Inside a robot's forearm, four 7 mm leads run to four plugs. Each time the forearm rolls, up to 170° either way, the leads twist, and that twist must not reach the plugs. Please design what grips them, 55 mm behind the plugs' panel.

From the axis of the tube, whose bore is 86 mm, the plugs lie 12 mm to either side, two of them 22 mm above the axis and two 2 mm below it. Two spacers with M4 threads in their ends stand 34 mm to the left and right; large washers of 12 mm are available. Beside each of the two lower leads runs a wire pair 2 mm thick, which needs a place as well.

The leads have their plugs on when they go in, and must come out again for a wrist exchange. Their jackets must not be cut. Traces of gear oil are likely. 400 a year.

Rubber grips a cable jacket without cutting it, and NBR stands the oil. A 6 mm sheet, laser cut, needs no mould.

Each lead has a 6.5 mm hole in line with its plug, so the rubber squeezes the 7 mm jacket by 0.5 mm. About 7.7 mm of rubber stands round each hole to keep up that grip.

Because the plugs are already on, no hole may be closed. A 2 mm slit runs from each one to the nearest edge, upward from the upper pair and downward from the lower pair. The lips are bent apart, the lead is pressed in, and it comes out the same way. The lower slits also take the 2 mm wire pairs.

Two 4.5 mm holes fit the M4 screws, with the large washers spreading their load on the soft sheet. The outline wraps round the holes, 82 mm wide and 46 mm high, and so stays 2 mm inside the tube's bore.

The model, in FreeCAD:

```python
"""Lead holder. Each lead is pressed in through a slit, so that no twist or pull reaches its plug."""

import math
import FreeCAD as App
import Part
from FreeCAD import Vector

SIDES = (1, -1)
CLEAR = {3: 3.4, 4: 4.5, 5: 5.5, 6: 6.6, 8: 9, 10: 11, 16: 18}
BULKHEAD_STAYS = [(s * 34, 0) for s in SIDES]
WRIST_POWER, WRIST_SIGNAL = (12, 22), (12, -2)  # IEC 61076-2, M12, one of each to a side
LEAD_HOLDER = 6
WRIST_LEAD = 7


def hull(circles):
    """The face that a band encloses round circles (u, v, radius), listed anticlockwise."""
    def touch(circle, angle):
        return Vector(circle[0] + circle[2] * math.cos(angle), circle[1] + circle[2] * math.sin(angle), 0)

    pairs = list(zip(circles, circles[1:] + circles[:1]))
    normals = [math.atan2(b[1] - a[1], b[0] - a[0]) - math.acos((a[2] - b[2]) / math.dist(a[:2], b[:2])) for a, b in pairs]
    edges = []
    for k, (a, b) in enumerate(pairs):
        sweep_angle = (normals[k] - normals[k - 1]) % math.tau
        edges.append(Part.Arc(touch(a, normals[k - 1]), touch(a, normals[k] - sweep_angle / 2), touch(a, normals[k])).toShape())
        edges.append(Part.LineSegment(touch(a, normals[k]), touch(b, normals[k])).toShape())
    return Part.Face(Part.Wire(edges))


def lead_slot(y, z, way):
    """The hole for a lead with its slit, which opens upwards (way 1) or downwards (way -1)."""
    def point(u, v):
        return Vector(y + way * u, z + way * v, 0)

    radius = WRIST_LEAD / 2 - 0.25
    mouth = math.sqrt(radius**2 - 1)
    arc = Part.Arc(point(-1, mouth), point(0, -radius), point(1, mouth)).toShape()
    slit = Part.makePolygon([point(1, mouth), point(1, 15), point(-1, 15), point(-1, mouth)])
    return Part.Face(Part.Wire([arc] + slit.Edges)).extrude(Vector(0, 0, LEAD_HOLDER))


def lead_holder():
    (stay, _), _ = BULKHEAD_STAYS
    half = [(*WRIST_SIGNAL, 11), (stay, 0, 7), (*WRIST_POWER, 11)]
    blank = hull(half + [(-y, z, r) for y, z, r in reversed(half)]).extrude(Vector(0, 0, LEAD_HOLDER))
    cuts = [Part.makeCylinder(CLEAR[4] / 2, LEAD_HOLDER, Vector(y, z, 0)) for y, z in BULKHEAD_STAYS]
    for (y, z), way in ((WRIST_POWER, 1), (WRIST_SIGNAL, -1)):
        cuts += [lead_slot(s * y, z, way) for s in SIDES]
    return blank.cut(cuts)


result = lead_holder()
Part.show(result)
```
